A 6205 ball bearing (52 mm outside) locates the shaft of a servo motor, and this part keeps its outer ring in an aluminium hub against 340 N of thrust. Measured from the ring's free face, the hub's face lies 0.25 mm lower and has four M3 threads on a 64 mm circle; a 40 mm shaft collar turns inside from 1.5 mm up, a 70 mm rotor plate turns 4 mm above, and windings begin at 76 mm diameter. The flat end of the outer ring spans 45 to 52 mm. The yearly need is 12,000.

The job is to press on the outer ring alone, under a rotor that passes 4 mm above. A flat ring blanked from 3 mm DC01 does it and leaves 1 mm of running clearance.

- The 46 mm bore covers 3 mm of the ring's end face all round and clears the turning collar by 3 mm a side.
- The outside is 74 mm, 1 mm a side inside the windings. It leaves 1.6 mm of metal beyond the screw heads.
- Any raised head would foul the rotor plate, so the four holes are countersunk for flush M3 screws. Each carries 340 / 4 = 85 N of thrust.
- The bearing stands 0.25 mm above the hub, so the flat ring meets the bearing first and clamps it. No step has to be machined.

CAD program (CadQuery, mm):

```python
"""Bearing retainer."""

import math
import cadquery as cq

QUARTERS = (0, 90, 180, 270)
CLEAR_D = {2.5: 2.9, 3: 3.4, 4: 4.5, 6: 6.6}
RETAINER_T = 3
RETAINER_OD = 74
RETAINER_ID = 46
RETAINER_CIRCLE = 64
SUNK_HEAD_D = 6.72  # ISO 10642 M3


def polar(r, angle):
    return (r * math.cos(math.radians(angle)), r * math.sin(math.radians(angle)))


def ring_of(circle, angles):
    return [polar(circle / 2, a) for a in angles]


RETAINER_SCREWS = ring_of(RETAINER_CIRCLE, [a + 45 for a in QUARTERS])


retainer = (
    cq.Workplane("XY")
    .circle(RETAINER_OD / 2)
    .circle(RETAINER_ID / 2)
    .extrude(RETAINER_T)
    .faces(">Z")
    .workplane(origin=(0, 0, RETAINER_T))
    .pushPoints(RETAINER_SCREWS)
    .cskHole(CLEAR_D[3], SUNK_HEAD_D, 90)
)

result = retainer
```
